This ring surrounds a propeller of an uncrewed survey boat and carries the whole thruster, in fresh water with weed and sand. Distances run along the shaft from the rear face of the motor base, forward positive. The propeller is 76 mm across, has its blades between −22 and −6 mm, and must come off aft with the ring in place. Four arms at 0, 90, 180 and 270° end at radius 43.5 mm in feet 8 mm wide, from −5 to 4 mm, each with a hole for a 2.9 mm tapping screw at 0 mm; above, a bracket's flat face lies 52 mm from the axis, centred at −21 mm, with four M3 screws on a 19 mm square. Thrust is 45 N forward, and 60 rings are needed a year.

The ring must guide water closely round the blades and take 45 N from four arms to one pad.

- **Bore:** 78 mm, which leaves 1 mm at the blade tips. It is straight from −20 to −5 mm, where the tips run. Ahead it flares to 89 mm for the inflow. Aft it opens to 80 mm, so the propeller draws straight out.
- **Arms:** four pockets 8.5 mm wide are open forward, so the feet slide in. Counterbored screws hold them from outside.
- **Pad:** 29 mm square, with holes for M3 inserts. The thrust acts 52 mm below it, so the more loaded pair takes 45 × 52 / 19 / 2 = 62 N a screw.
- **Process:** PA12 powder printing. Pockets, cross holes and a bore that widens both ways would need a many-part mould, which 60 a year don't repay.

The part in build123d (millimetres):

```python
"""Nozzle. Z runs forward along the shaft from the rear face of the motor base, and X points up to the pad.
AHEAD and UP are the boat's names for the directions X and Z; they don't hold for this part."""

import math
from build123d import *

AHEAD = (1, 0, 0)
UP = (0, 0, 1)
LOW = (Align.CENTER, Align.CENTER, Align.MIN)
ARM_TIP, ARM_WIDTH, ARM_FOOT = 43.5, 8, (-5, 4)
THROAT_R, NOZZLE_R, NOZZLE_Z = 39, 48.5, (-39, 6)
PAD_TOP, PAD_Z, PAD_HOLES = 52, -21, 19  # four M3 inserts on a 19 mm square


def aim(at, way, x_dir=None):
    """A place whose z axis points along way."""
    return Plane(origin=at, z_dir=way, x_dir=x_dir).location


def grid(size):
    return [(i * size[0] / 2, j * size[1] / 2) for i in (-1, 1) for j in (-1, 1)]


def polar(r, degrees):
    return r * math.cos(math.radians(degrees)), r * math.sin(math.radians(degrees))


aft, fore = NOZZLE_Z
with BuildPart() as nozzle:
    with BuildSketch(Plane.XZ):
        with BuildLine():
            Polyline((THROAT_R + 3, aft), (THROAT_R + 1, aft), (THROAT_R, -20), (THROAT_R, -5))
            ThreePointArc((THROAT_R, -5), (THROAT_R + 1.5, 1.5), (44.5, fore))
            ThreePointArc((44.5, fore), (NOZZLE_R - 1, 3), (NOZZLE_R, -2))
            ThreePointArc((NOZZLE_R, -2), (NOZZLE_R - 2, -21), (THROAT_R + 3, aft))
        make_face()
    revolve(axis=Axis.Z)
    pad = Plane((PAD_TOP, 0, PAD_Z), UP, AHEAD)
    with BuildSketch(pad):
        RectangleRounded(PAD_HOLES + 10, PAD_HOLES + 10, 5)
    extrude(amount=THROAT_R + 1.5 - PAD_TOP)
    with Locations(pad):
        with Locations(*grid((PAD_HOLES, PAD_HOLES))):
            Hole(2, 7.5)
    for turn in range(0, 360, 90):
        way = (*polar(1, turn), 0)
        with Locations(Location((*polar(ARM_TIP - 5, turn), ARM_FOOT[0]), (0, 0, turn))):  # pocket for an arm's foot
            Box(10.5, ARM_WIDTH + 0.5, 15, align=LOW, mode=Mode.SUBTRACT)
        with Locations(aim((*polar(NOZZLE_R + 1, turn), 0), way)):
            CounterBoreHole(1.7, 3.1, 3, 8)

result = nozzle.part
```
